This is the body of a wall-type control cabinet, to which a front frame with the door is added later; 20 are built a year. It stands between two posts 610 mm apart and two slotted rails 1,124 mm apart, whose centre lines run 20 mm behind the finished front, and it may be 200 mm deep with that frame. From the middle of its back, seen from the front, a mounting plate, 16 kg with its devices, is held clear of the back by four M6 screws on 490 x 750 mm. A 120 mm filter fan sits at (-170, -470), its outlet at (170, 470), each with four M4 screws on 105 mm, and a cable entry of 220 x 40 mm at (120, -500) with screws 240 mm apart. It needs a protective earth connection.

A back and four walls fold from one blank, so I laser-cut 1.5 mm steel sheet and bend a tray of 606 x 1,123 mm with walls 198.5 mm high. The frame's own 1.5 mm makes up the 200. The corners are relieved and nearly shut. The width leaves 2 mm to each post; the height leaves 1 mm in all. The powder coat adds about 0.2 mm and folding may add 0.5 mm, so a box of the full 1,124 mm would come out up to 0.7 mm too high and jam between the rails. At 1,123 mm, within 0.5 mm, it has at least 0.3 mm to spare when coated and slides in from the front; the screws then draw the top wall up to its rail. The front frame goes between the same rails, so I ask its designer for 1,123 mm, within 0.5 mm, too.

Air enters low through one 114 mm opening and leaves high at the opposite corner, past all the devices. The cable entry lies beside the fan at the bottom.

Standoffs pressed into four 8.7 mm holes carry the mounting plate, and a pressed stud below the plate takes the earth wire. Top and bottom walls have two 6.6 mm holes each, 300 mm apart and 20 mm behind the finished front, in line with the rails' slots. The box is powder coated after welding, with the earth stud and a disc of 15 mm round it on the inside masked, because the earth terminal must lie on bare metal.

The part in build123d (millimetres):

```python
"""Cabinet. Its back lies on z = 0."""

from build123d import *

SIDES = (-1, 1)
CLEAR = {2.5: 2.9, 3: 3.4, 4: 4.5, 5: 5.5, 6: 6.6, 8: 9, 10: 11}  # ISO 273, medium
BAY = 1000
LENGTH = 1650
HEIGHT = 2050
PROFILE = 40
MID = PROFILE / 2
CABINET_RAIL_Z = 866
CABINET_Y, CABINET_Z = (BAY + 2, LENGTH - PROFILE - 2), (CABINET_RAIL_Z + MID, HEIGHT - PROFILE - 1)  # 1 of play under the upper rail, for the coat and the folding
CABINET_W, CABINET_H, CABINET_D, CABINET_T = CABINET_Y[1] - CABINET_Y[0], CABINET_Z[1] - CABINET_Z[0], 200, 1.5
CABINET_SCREWS = 300
PLATE_W = 520
PLATE_H = 780
BOSS_D = 8.7
PLATE_SCREWS = (PLATE_W - 30, PLATE_H - 30)
FAN, FAN_SCREWS, FAN_AT, OUTLET_AT = 120, 105, (-170, -470), (170, 470)
ENTRY, ENTRY_AT, ENTRY_SCREWS = (220, 40), (120, -500), 240
CABINET_EARTH = (-40, -425)
X, Y, Z = Vector(1, 0, 0), Vector(0, 1, 0), Vector(0, 0, 1)
UP = (Align.CENTER, Align.CENTER, Align.MIN)


def facing(point, way, x_dir=None):
    """A place whose z points along way; if that is level, its y points up."""
    way = Vector(way).normalized()
    return Location(Plane(Vector(point), x_dir or (X if abs(way.Z) > 0.999 else Z.cross(way)), way))


def grid(dx, dy, at=(0, 0)):
    return [(at[0] + i * dx / 2, at[1] + j * dy / 2) for i in SIDES for j in SIDES]


def level(points, z):
    return [(x, y, z) for x, y in points]


def block(xs, ys, zs, mode=Mode.ADD):
    """Adds a box between these limits to the part being built."""
    with Locations((min(xs), min(ys), min(zs))):
        Box(*(abs(b - a) for a, b in (xs, ys, zs)), align=Align.MIN, mode=mode)


def pegs(points, way, d, length, mode=Mode.ADD):
    with Locations(*[facing(p, way) for p in points]):
        Cylinder(d / 2, length, align=UP, mode=mode)


def holes(points, way, d, depth):
    pegs(points, way, d, depth, Mode.SUBTRACT)


def prism(points, plane, amount, mode=Mode.ADD, both=False):
    """Extrudes a polygon, whose corners may carry a radius as their third number."""
    extrude(plane * rounded_polygon(points), amount=amount, dir=plane.z_dir, mode=mode, both=both)


def rounded_polygon(points):
    with BuildSketch(mode=Mode.PRIVATE) as shape:
        corners = [p[:2] for p in points]
        turning = sum(a[0] * b[1] - a[1] * b[0] for a, b in zip(corners, corners[1:] + corners[:1]))
        Polygon(*(corners if turning > 0 else corners[::-1]), align=None)
        for p in points:
            if len(p) > 2 and p[2]:
                fillet(shape.vertices().sort_by_distance((p[0], p[1], 0))[0], p[2])
    return shape.sketch


def folded(points, t, radius=None):
    """The section of a folded sheet: one face runs through points, the metal lies to its left, and each bend has this inside radius."""
    radius, p = radius or t, [Vector(*q) for q in points]
    left = [Z.cross(b - a).normalized() for a, b in zip(p, p[1:])]
    near, far = [(*points[0], 0)], [(*tuple(p[0] + left[0] * t)[:2], 0)]
    for corner, a, b in zip(p[1:], left, left[1:]):
        inward = a.cross(b).Z > 0
        near.append((corner.X, corner.Y, radius + t * inward))
        far.append((*tuple(corner + (a + b) * (t / (1 + a.dot(b))))[:2], radius + t * (not inward)))
    return near + [(*points[-1], 0), (*tuple(p[-1] + left[-1] * t)[:2], 0)] + far[::-1]


def pan(length, width, depth, t):
    """Adds a tray folded from one blank: floor on z = 0, four walls, corners relieved and nearly shut."""
    for plane, across, along in ((Plane.YZ, width, length), (Plane.XZ, length, width)):
        prism(folded([(-across / 2, depth), (-across / 2, 0), (across / 2, 0), (across / 2, depth)], t), plane, along / 2 - 2 * t, both=True)
    for s in SIDES:
        block((t + 0.3 - length / 2, length / 2 - t - 0.3), (s * width / 2, s * (width / 2 - t)), (3 * t, depth))
        block((s * length / 2, s * (length / 2 - t)), (t + 0.3 - width / 2, width / 2 - t - 0.3), (3 * t, depth))


def entry_screws():
    return [(ENTRY_AT[0] + s * ENTRY_SCREWS / 2, ENTRY_AT[1]) for s in SIDES]


with BuildPart() as box:
    pan(CABINET_W, CABINET_H, CABINET_D - CABINET_T, CABINET_T)
    holes(level((FAN_AT, OUTLET_AT), 0), Z, FAN - 6, CABINET_T)
    holes(level(grid(*PLATE_SCREWS), 0), Z, BOSS_D, CABINET_T)
    holes([(*CABINET_EARTH, 0)], Z, 5, CABINET_T)  # for the earth stud; mask it and a disc of 15 round it on the inside before coating
    holes(level(grid(FAN_SCREWS, FAN_SCREWS, FAN_AT) + grid(FAN_SCREWS, FAN_SCREWS, OUTLET_AT) + entry_screws(), 0), Z, CLEAR[4], CABINET_T)
    with BuildSketch():
        with Locations(ENTRY_AT):
            RectangleRounded(*ENTRY, 4)
    extrude(amount=CABINET_T, mode=Mode.SUBTRACT)
    for s in SIDES:
        holes([(i * CABINET_SCREWS / 2, s * CABINET_H / 2, CABINET_D - MID) for i in SIDES], Y * -s, CLEAR[6], CABINET_T)

result = box.part
```
